A toy drone's battery slides in from the tail and must lock, yet come out with one thumb. You design its tray; a lid closes it for good.

Datum in mm: x from the middle, y toward the tail, z up from the ground.

- Bay: floor top z 7.0 and 1.1 thick, guides 22.5 apart, front stop y −20. The floor ends at y 55.3.
- Catch: a window in the floor, 7 wide, with its rear edge at y 53.75.
- Lid: sits at z 17.2.
- Cell: 20 x 45 x 8, needs 1 mm above it to swell.
- Charge board: 20.2 x 13.7, underside z 9.8, front edge y −18.9, 1.6 holes at (±8.3, −7.4).
- Sockets on its top, z 10.6, facing forward: 8 wide at x 6, 7.5 wide at x −5.3.

The module weighs 21 g. 200,000 a year.

The tray is ABS with 0.9 mm walls, 22.4 mm wide between the 22.5 mm guides. It is 79.6 mm long, so 4 mm of tail stands out of the bay, with ribs to pinch.

The latch is a tongue in the floor, 13 mm wide, 1.2 thick and 14.7 long. Its barb drops 0.7 mm below the bay's floor top, into the window. A thumb pad behind the floor's end lifts it. With ABS at 2,300 MPa that takes about 5 N and puts 5.3 x 13.8 / 3.12 = 23 MPa into the root. The U-shaped slot round the tongue lets the mould form it with no side core.

The cell lies on the floor between the walls, a bulkhead and two stops, with 1.1 mm free above it. Two pegs locate the charge board. The sockets' notches are open at the top, so the board drops in, and their sides lean 3° where the mould's halves meet.

The part in CadQuery (millimetres):

```python
"""Battery case."""

import math
import cadquery as cq

WALL = 1.0
LOW_DRAFT = 0.6  # the case's walls, bulkhead, cell stops and grip ribs
SHUT_OFF = 3  # edges at which the mould's halves slide shut on each other
COVE = 0.5  # radius of the inside corners between walls
PLAY = 0.2
REAR_Z = 6.4
LEFT, RIGHT = -1, 1
ROOT_TOP = 11.8
BELLY_Z, BELLY_WALL = 5.9, 1.1
BAY_FLOOR = BELLY_Z + BELLY_WALL
DECK_LOW = REAR_Z + ROOT_TOP + PLAY
BOARD_T = 0.8
PACK_HALF, PACK_LOW, PACK_TOP, PACK_FRONT, PACK_BACK, PACK_WALL = 11.2, BAY_FLOOR + PLAY, DECK_LOW - PLAY, -20, 59.6, 0.9
CELL, CELL_Y = (20, 45, 8), -3.6
CHARGE_Z = 9.8
CHARGE_PEGS = [(-8.3, -7.4), (8.3, -7.4)]
POWER_X = 6
POWER_W = 8
USB_X = -5.3
USB_W = 7.5
LATCH_ROOT = 43
LATCH_BARB = 53.5
LATCH_TIP = 57.7
LATCH_W = 13
LATCH_T = 1.2
BARB_W = 6
BARB_H = 0.9
THUMB_Z = 3.8


def lean(height, draft):
    return abs(height) * math.tan(math.radians(draft))


def slab(x0, x1, y0, y1, z0, z1, draft=0.0, radius=0.0):
    """A block from z0 to z1; its walls lean in by the draft."""
    sections = []
    for z, inset in ((z0, 0.0), (z1, lean(z1 - z0, draft))):
        section = cq.Sketch().rect(abs(x1 - x0) - 2 * inset, abs(y1 - y0) - 2 * inset)
        if radius:
            section = section.vertices().fillet(radius - inset).reset()
        sections.append(section.moved(cq.Location(((x0 + x1) / 2, (y0 + y1) / 2, z))))
    return cq.Workplane("XY").placeSketch(*sections).loft(ruled=True)


GRIPS = [PACK_BACK - 1.2, PACK_BACK - 3]  # ribs on the tail, which stands out of the bay
LID_Z, PACK_FLOOR, CHARGE_TOP = PACK_TOP - WALL, PACK_LOW + PACK_WALL, CHARGE_Z + BOARD_T
PORTS = [(POWER_X, POWER_W), (USB_X, USB_W)]

half = LATCH_W / 2
inner = PACK_HALF - PACK_WALL / 2

room = slab(
    -PACK_HALF + PACK_WALL, PACK_HALF - PACK_WALL, PACK_FRONT + PACK_WALL, PACK_BACK - PACK_WALL,
    LID_Z, PACK_FLOOR, LOW_DRAFT, COVE + 0.15,
)
case = (
    slab(-PACK_HALF, PACK_HALF, PACK_FRONT, PACK_BACK, LID_Z, PACK_LOW, LOW_DRAFT, 1)
    .cut(room)
    .faces("<Z[1]")
    .edges()
    .fillet(COVE)
)

# A socket's notch in the case's front wall widens toward the lid
for x, width in PORTS:
    notch = width / 2 + 0.12 + lean(LID_Z - CHARGE_TOP, SHUT_OFF)
    case = case.cut(
        slab(x - notch, x + notch, PACK_FRONT - 2, PACK_FRONT + PACK_WALL + 1, LID_Z, CHARGE_TOP - 0.1, SHUT_OFF)
    )

pegs = cq.Workplane("XY", origin=(0, 0, PACK_FLOOR)).pushPoints(CHARGE_PEGS).circle(3 / 2).extrude(CHARGE_Z - PACK_FLOOR)
pins = cq.Workplane("XY", origin=(0, 0, CHARGE_Z)).pushPoints(CHARGE_PEGS).circle(1.4 / 2).extrude(BOARD_T + 0.6)
case = case.union(pegs).union(pins)
case = case.union(slab(-0.9, 0.1, PACK_FRONT + 0.5, PACK_FRONT + 6, PACK_FLOOR, CHARGE_Z))

# The cell lies flat between the walls, a bulkhead under its leads and two stops, with 1 mm over it to swell
stop_top = PACK_FLOOR + CELL[2] - 2.4
case = case.union(slab(-inner, inner, CELL_Y - 1.35, CELL_Y - 0.25, PACK_FLOOR, stop_top, LOW_DRAFT))
for side in (LEFT, RIGHT):
    case = case.union(
        slab(
            side * (half + 1), side * inner, CELL_Y + CELL[1] + 0.25, CELL_Y + CELL[1] + 1.35,
            PACK_FLOOR, stop_top, LOW_DRAFT,
        )
    )
    x, y = CHARGE_PEGS[1]
    case = case.union(slab(side * x, side * inner, y - 1.5, CELL_Y - 1, PACK_FLOOR, CHARGE_Z))
    for y in GRIPS:
        height = LID_Z - PACK_LOW
        case = case.union(
            cq.Solid.makeCone(
                0.4, 0.4 + lean(height, LOW_DRAFT), height, cq.Vector(side * (PACK_HALF - 0.1), y, PACK_LOW)
            )
        )

# Latch: a tongue in the floor, with a barb and a thumb pad
slot = (
    cq.Workplane("XY", origin=(0, 0, PACK_LOW))
    .polyline([
        (-half - 1, LATCH_ROOT), (-half, LATCH_ROOT), (-half, LATCH_TIP), (half, LATCH_TIP),
        (half, LATCH_ROOT), (half + 1, LATCH_ROOT), (half + 1, LATCH_TIP + 0.9), (-half - 1, LATCH_TIP + 0.9),
    ])
    .close()
    .extrude(PACK_WALL + COVE)
)
tongue = (
    cq.Workplane("YZ")
    .polyline([
        (LATCH_ROOT - 0.5, PACK_FLOOR), (LATCH_ROOT, PACK_LOW + LATCH_T),
        (LATCH_TIP, PACK_LOW + LATCH_T), (LATCH_TIP, PACK_FLOOR),
    ])
    .close()
    .extrude(half, both=True)
)
barb = (
    cq.Workplane("YZ")
    .polyline([
        (LATCH_BARB - 2.2, PACK_LOW), (LATCH_BARB - 0.4, PACK_LOW - BARB_H),
        (LATCH_BARB, PACK_LOW - BARB_H), (LATCH_BARB, PACK_LOW),
    ])
    .close()
    .extrude(BARB_W / 2, both=True)
)
thumb = slab(-half, half, LATCH_TIP - 1.8, LATCH_TIP, PACK_LOW, THUMB_Z, 3)
case = case.cut(slot).union(tongue).union(barb).union(thumb)

result = case
```
